Design the front of a toy robot's head, with its neck and the yoke that links the arms: as one arm swings, the head turns 16 degrees and swings the other. 50,000 a year.

Datum: the upright neck axis, level with the yoke; mm.

- Body: bore 6.25, from 1.25 to 9.5 below the datum; a 12 boss round its mouth, free space under it. A child pushes the head in; it must stay.
- Arms: discs 25 to either side, each with a fork that reaches in to 21.3. The fork's gap is 4.6, and it swings 27 degrees each way about an axis 12.5 below the datum.
- Head back: lip radius 18.45, 2 long; rim welded on 3.5 behind the axis.
- Panel: its edge stays 14 behind the axis.

If an arm is forced, a fork pushes with 36 N in mid-swing and 32 N at the ends.

Neck, yoke and face turn together, so I mould them as one piece of clear ABS, parted through the yoke.

The yoke ends in 4.4 mm balls, 23.5 mm from the axis, which suit forks that both swing and lean. It tapers from 9 to 2.6 mm wide, and is 2.4 mm thick at the neck and in the forks. In mid-swing 36 N gives about 27 MPa, but a fork that leans 27 degrees also bends it up or down. At 2.4 mm throughout, a corner beside the collar would reach some 57 MPa. ABS yields near 45, so that corner would be 12 MPa over and yield when an arm is forced at the end of its swing. Each half of the yoke therefore grows on top from 2.4 to 3.4 mm thick between 7 and 10 mm from the axis, and thins back to 2.4 mm at 21 mm, short of the fork. That brings the worst corner down to some 38 MPa, which still needs a test.

The neck is a 6 mm pin with a 2.4 mm slit and two barbs of 0.55 mm. Pushed in, each prong bends 0.43 mm, a strain of nearly 2%, which ABS takes a few times. A 20 mm collar rests on the body's boss.

The face is a shell 40 mm across with 1.5 mm walls and two dished eyes, 8 mm across.

CAD program (OpenSCAD, mm):

```openscad
/* Head. */

$fn = 96;
eps = 0.01;

WALL = 1.5;
RIB = 1.2;
DRAFT = 1;  // degrees
FINE_DRAFT = 0.6;  // on ribs, bores and guiding faces
PLAY = 0.25;  // running clearance, on the diameter or at each end
LEAD = 0.3;  // lead-in chamfer
MARK_DEPTH = 0.2;  // of the round mark on the chin
HOOK_NOSE = 2.4;
NECK_D = 6;
NECK_FOOT = 113;
NECK_SLIT = 2.4;
NECK_BARB = 0.55;
YOKE_Z = 122.5;
YOKE_R = 23.5;
YOKE_T = 2.4;
YOKE_W = [9, 2.6];
YOKE_BALL_D = 4.4;
COLLAR_D = 20;
YOKE_RIDGE = [7, 10, 21];  // on top of each half: where it starts, peaks and ends, for a forced arm
YOKE_RIDGE_H = 1;
HEAD_Z = 145;
HEAD_R = 20;
HEAD_SEAM = -3.5;
HEAD_EDGE = 6.5;
HEAD_FACE = 9;
HEAD_LIP = 2;
THROAT_D = 6.4;
FACE_EYE_D = 8;
FACE_EYE_DEPTH = 1.2;
FACE_EYE_Y = 8;
FACE_EYE_Z = 5.5;
CHIN_MARK_D = 6.4;
CHIN_MARK_Z = -14.5;

FACE_R = (pow(HEAD_R - 1.2, 2) / (HEAD_FACE - HEAD_EDGE) + HEAD_FACE - HEAD_EDGE) / 2;

function slope(length, draft = FINE_DRAFT) = length * tan(draft);

function face_height(r) = HEAD_FACE - FACE_R + sqrt(FACE_R * FACE_R - r * r);

// The face's curve from radius r to the axis, sunk by depth.
function dome(r, depth = 0, n = 24) =
    [for (i = [0:n]) let (x = r * (1 - i / n)) [x, face_height(x) - depth]];

// An arc from a through b towards c, without c itself.
function arc(a, b, c, n = 12) =
    let (
        u = b - a,
        v = c - a,
        uu = u * u,
        vv = v * v,
        m = a + [v[1] * uu - u[1] * vv, u[0] * vv - v[0] * uu] / (2 * (u[0] * v[1] - u[1] * v[0])),
        r = norm(a - m),
        from = atan2(a[1] - m[1], a[0] - m[0]),
        to = atan2(c[1] - m[1], c[0] - m[0])
    )
    [for (i = [0:n - 1]) let (t = from + (to - from) * i / n) m + r * [cos(t), sin(t)]];

inner = HEAD_R - WALL;
neck = YOKE_Z - NECK_FOOT + PLAY;
ball = (FACE_EYE_D * FACE_EYE_D / 4 / FACE_EYE_DEPTH + FACE_EYE_DEPTH) / 2;
eyes = [for (way = [1, -1])
    [way * FACE_EYE_Y, FACE_EYE_Z, face_height(norm([FACE_EYE_Y, FACE_EYE_Z])) + ball - FACE_EYE_DEPTH]];

// Extrudes a convex outline up to h; it narrows by the draft on the way.
module drafted(h, draft = FINE_DRAFT) {
    hull() {
        translate([0, 0, -eps])
            linear_extrude(height = eps) children();
        translate([0, 0, h - eps])
            linear_extrude(height = eps) offset(delta = -slope(h, draft)) children();
    }
}

// Revolves an outline of (radius, z) about Z.
module turned(points) {
    rotate_extrude($fn = 180) polygon(points);
}

module oblong(x0, x1, y0, y1, r) {
    offset(r = r) offset(delta = -r)
        translate([x0, y0]) square([x1 - x0, y1 - y0]);
}

// A pin along Z whose two prongs, at +X and -X, snap behind a wall at `length`.
module split_pin(d, length, barb, slit_l, slit_w, nose = HOOK_NOSE) {
    r = d / 2;
    tip = length + nose;
    difference() {
        union() {
            intersection() {
                turned([[0, length - 1], [r - 1, length - 1], [r - 1, length], [r + barb, length],
                        [r + barb, length + 0.4], [r - 0.4, tip], [0, tip]]);
                cube([2 * d, 0.6 * d, 3 * tip], center = true);
            }
            cylinder(h = length, d = d);
        }
        for (way = [0, 1])
            mirror([0, way, 0])
                rotate([90, 0, 0])
                    translate([0, 0, r + barb])
                        mirror([0, 0, 1])
                            drafted(r + barb + eps)
                                oblong(-slit_w / 2, slit_w / 2, tip - slit_l, tip + 1, 0.5);
    }
}

module eye_balls(r) {
    for (eye = eyes)
        translate(eye) sphere(r);
}

module room() {
    difference() {
        turned(concat(
            [[0, HEAD_SEAM - eps], [inner + LEAD, HEAD_SEAM - eps], [inner + LEAD, HEAD_SEAM],
             [inner, HEAD_SEAM + LEAD], [inner, HEAD_SEAM + HEAD_LIP + 0.2]],
            dome(inner - 0.2, WALL)));
        eye_balls(ball + RIB);
    }
}

module mark() {
    difference() {
        translate([0, CHIN_MARK_Z, 0]) cylinder(h = HEAD_FACE, d = CHIN_MARK_D);
        turned(concat([[0, -eps], [HEAD_R, -eps]], dome(HEAD_R, MARK_DEPTH)));
    }
}

module face() {
    difference() {
        turned(concat(
            [[0, HEAD_SEAM], [HEAD_R - 0.06, HEAD_SEAM], [HEAD_R, 0]],
            arc([HEAD_R - 0.07, HEAD_EDGE - 1.2], [HEAD_R - 0.4, HEAD_EDGE - 0.4], [HEAD_R - 1.2, HEAD_EDGE]),
            dome(HEAD_R - 1.2)));
        room();
        mark();
        eye_balls(ball);
    }
}

// the yoke's thickness, which narrows to the front and the back
module slab() {
    top = YOKE_T / 2;
    start = YOKE_RIDGE[0];
    peak = YOKE_RIDGE[1];
    end = YOKE_RIDGE[2];
    half = [[0, top], [COLLAR_D, top - slope(COLLAR_D, DRAFT)], [COLLAR_D, slope(COLLAR_D, DRAFT) - top]];
    rotate([90, 0, 0])
        linear_extrude(height = 2 * (YOKE_R + eps), center = true)
            polygon(concat(half, -half));
    // the ridges' flanks run on down into the slab
    for (way = [1, -1], front = [0, 1])
        mirror([front, 0, 0])
            rotate([90, 0, 90])
                drafted(COLLAR_D / 2, DRAFT)
                    polygon([[way * (2 * start - peak), top - YOKE_RIDGE_H],
                             [way * peak, top + YOKE_RIDGE_H],
                             [way * (2 * end - peak), top - YOKE_RIDGE_H]]);
}

module yoke() {
    half = [[YOKE_W[1] / 2, -YOKE_R], [YOKE_W[0] / 2, 0], [YOKE_W[1] / 2, YOKE_R]];
    intersection() {
        linear_extrude(height = 2 * YOKE_T, center = true) {
            circle(d = COLLAR_D);
            polygon(concat(half, -half));
        }
        slab();
    }
    for (way = [1, -1])
        translate([0, way * YOKE_R, 0]) sphere(d = YOKE_BALL_D);
}

module head() {
    yoke();
    rotate([180, 0, 0])
        rotate([0, 0, 90])
            split_pin(NECK_D, neck, NECK_BARB, neck + HOOK_NOSE - YOKE_T / 2, NECK_SLIT);
    cylinder(h = HEAD_Z - YOKE_Z - inner - 0.3, d = THROAT_D);
    translate([0, 0, HEAD_Z - YOKE_Z])
        rotate([90, 0, 90])
            face();
}

union() {
    head();
}
```
